A swinging arm under a robot's deck carries the drive wheel's shaft and motor, and presses the wheel on a rail. From the shaft's axis: a 10 mm pivot pin lies 100 mm behind and 20 mm below, in a clevis 32.2 mm wide, with 1 mm bush flanges each side. The motor (57 mm, 1.85 kg, 35 mm pilot, four M4 on 47 mm) sits 79.5 mm ahead and must shift 1 mm each way to tension a belt. The deck is 73.3 mm above. A 16 mm spring pushes down with 44 N, 24 mm ahead of the shaft; an M6 bolt through it limits droop. The 12 mm shaft runs in two 12 × 28 × 8 bearings, and the belt turns it by a pulley of 57.3 mm pitch diameter, its middle 9 mm outside the arm's face. The 86 mm wheel, up to 62 mm outside that face, takes 100 N up from the rail and 120 N along it. It works indoors; 100 a year.

The wheel overhangs, so bearing spread matters most. The arm is 30 mm wide, which with the bush flanges leaves 0.2 mm in the clevis. Its bearings stand 19 mm apart. The wheel's 156 N resultant, 69 mm from the nearer one, loads that bearing with 156 × 88 / 19 = 720 N. The belt adds to this. For 120 N at the rail it pulls with at least 120 × 86 / 57.3 = 180 N, 16 mm from the same bearing. Driving forward, both forces point ahead and give (120 × 88 + 180 × 35) / 19 = 887 N; with 463 N from the wheel's 100 N, the bearing takes √(887² + 463²) = 1,000 N. Its static rating is about 2,400 N.

The arm is milled from one block of 6061. Bearing seat and pivot bore are cut in one set-up, so the wheel runs square to the rail. A 3 mm lip stops the bearings on one side, and three M3 threads take a retainer on the other.

Ahead of the bearings the arm steps down to an 8 mm web for the motor's face. Its pilot and screw holes are slots, 2 mm longer than wide, for belt tension.

The spring sits in a 3 mm deep pocket. The bolt's hole widens to 11 mm at the top, so the bolt can lean as the arm swings. Its head lies in a 13 mm bore, which leaves 3.5 mm of wall to the bearing seat.

The part in FreeCAD (millimetres):

```python
"""Drive arm, drawn on its side: from the shaft's axis x runs backward and y up; z runs from the face beside the wheel, away from the wheel."""

import math
import FreeCAD as App
import Part
from FreeCAD import Vector

PITCH = {3: 0.5, 4: 0.7, 5: 0.8, 6: 1, 8: 1.25, 10: 1.5}
CLEARANCE = {3: 3.4, 4: 4.5, 5: 5.5, 6: 6.6, 8: 9, 10: 11}
B6001 = (12, 28, 8)
LEAD_IN = 0.5
RAIL_D = 32
RAIL_Z = 36
DRIVE_D = 86
DRIVE_FLANK = math.radians(30)  # of the wheel's V groove, whose two flanks press on the rail with twice the wheel's load
DRIVE_Z = RAIL_Z + RAIL_D / 2 * math.sin(DRIVE_FLANK) + DRIVE_D / 2
ARM_T = 30
ARM_R = 29
ARM_WEB = 8
ARM_STEP = 46
ARM_LIP = 3
PIVOT_Y = 100
PIVOT_Z = 67
PIVOT_R = 13
PIVOT_BUSH = (10, 12, 12)
BELT_CENTRES = 79.5
SERVO_PILOT = 35
SERVO_PCD = 47
TENSION = 2
SPRING_Y = -24
SPRING_D = 16
SPRING_POCKET = 3
DROOP_SEAT = 33
RETAINER_BORE = 24
RETAINER_PCD = 40
Y = Vector(0, 1, 0)
DOWN = Vector(0, 0, -1)


def polar(radius, angle, z=0):
    return Vector(radius * math.cos(math.radians(angle)), radius * math.sin(math.radians(angle)), z)


def circle_of(d, count, z=0, start=0):
    return [polar(d / 2, start + 360 * k / count, z) for k in range(count)]


def line(a, b):
    return Part.LineSegment(a, b).toShape()


def arc(a, b, c):
    return Part.Arc(a, b, c).toShape()


def slot(centre, length, d, height):
    """A slot along x, with length between the centres of its ends."""
    x, r = length / 2, d / 2
    wire = Part.Wire([
        line(centre + Vector(-x, -r, 0), centre + Vector(x, -r, 0)),
        arc(centre + Vector(x, -r, 0), centre + Vector(x + r, 0, 0), centre + Vector(x, r, 0)),
        line(centre + Vector(x, r, 0), centre + Vector(-x, r, 0)),
        arc(centre + Vector(-x, r, 0), centre + Vector(-x - r, 0, 0), centre + Vector(-x, -r, 0)),
    ])
    return Part.Face(wire).extrude(Vector(0, 0, height))


def drilled(point, d, depth, way=DOWN):
    return Part.makeCylinder(d / 2, depth, point, way)


def tapped(point, m, depth):
    """A blind thread, with the tap drill two pitches deeper."""
    return [drilled(point, m, depth), drilled(point, m - PITCH[m], depth + 2 * PITCH[m])]


def seat(point, d, depth):
    """A bore that fits, with its lead-in."""
    return [drilled(point, d, depth), Part.makeCone(d / 2 + LEAD_IN, d / 2, LEAD_IN, point, DOWN)]


pivot = Vector(PIVOT_Y, PIVOT_Z - DRIVE_Z, 0)
slope, lean = math.degrees(math.atan2(pivot.y, pivot.x)), math.degrees(math.acos((ARM_R - PIVOT_R) / pivot.Length))
low, high = slope - lean, slope + lean

# the lower flank meets the straight underside just short of the shaft's axis
corner = Vector(ARM_R * math.tan(math.radians(low + 90) / 2), -ARM_R, 0)
pivot_low = pivot + polar(PIVOT_R, low)
pivot_high = pivot + polar(PIVOT_R, high)
arm_high = polar(ARM_R, high)
top = Vector(0, ARM_R, 0)
motor_top = Vector(-BELT_CENTRES, ARM_R, 0)
motor_low = Vector(-BELT_CENTRES, -ARM_R, 0)
outline = Part.Wire([
    line(corner, pivot_low),
    arc(pivot_low, pivot + polar(PIVOT_R, slope), pivot_high),
    line(pivot_high, arm_high),
    arc(arm_high, polar(ARM_R, (high + 90) / 2), top),
    line(top, motor_top),
    arc(motor_top, Vector(-BELT_CENTRES - ARM_R, 0, 0), motor_low),
    line(motor_low, corner),
])
arm = Part.Face(outline).extrude(Vector(0, 0, ARM_T))

# seat of the motor
cuts = [Part.makeBox(2 * BELT_CENTRES, 3 * ARM_R, ARM_T, Vector(-ARM_STEP - 2 * BELT_CENTRES, -1.5 * ARM_R, ARM_WEB))]

# slots, to tension the belt
motor = Vector(-BELT_CENTRES, 0, 0)
cuts.append(slot(motor, TENSION, SERVO_PILOT + 0.2, ARM_WEB))
for p in circle_of(SERVO_PCD, 4):  # clear of the belt's two runs
    cuts.append(slot(motor + p, TENSION, CLEARANCE[4], ARM_WEB))

shaft = Vector(0, 0, ARM_T)
cuts += seat(shaft, B6001[1], ARM_T - ARM_LIP)
cuts.append(drilled(shaft, RETAINER_BORE, ARM_T))
for p in circle_of(RETAINER_PCD, 3, ARM_T):
    cuts += tapped(p, 3, 8)
cuts += seat(shaft + pivot, PIVOT_BUSH[1], ARM_T)

underside = Vector(SPRING_Y, -ARM_R, ARM_T / 2)
cuts.append(drilled(underside, 8.5, 2 * ARM_R, Y))
cuts.append(drilled(underside, 13, DROOP_SEAT, Y))
upside = Vector(SPRING_Y, ARM_R, ARM_T / 2)
cuts.append(drilled(upside, SPRING_D + 1, SPRING_POCKET, -Y))
cuts.append(drilled(upside, 11, 14, -Y))  # the droop bolt leans in it as the arm swings

for tool in cuts:
    arm = arm.cut(tool)

result = arm.removeSplitter()
Part.show(result)
```
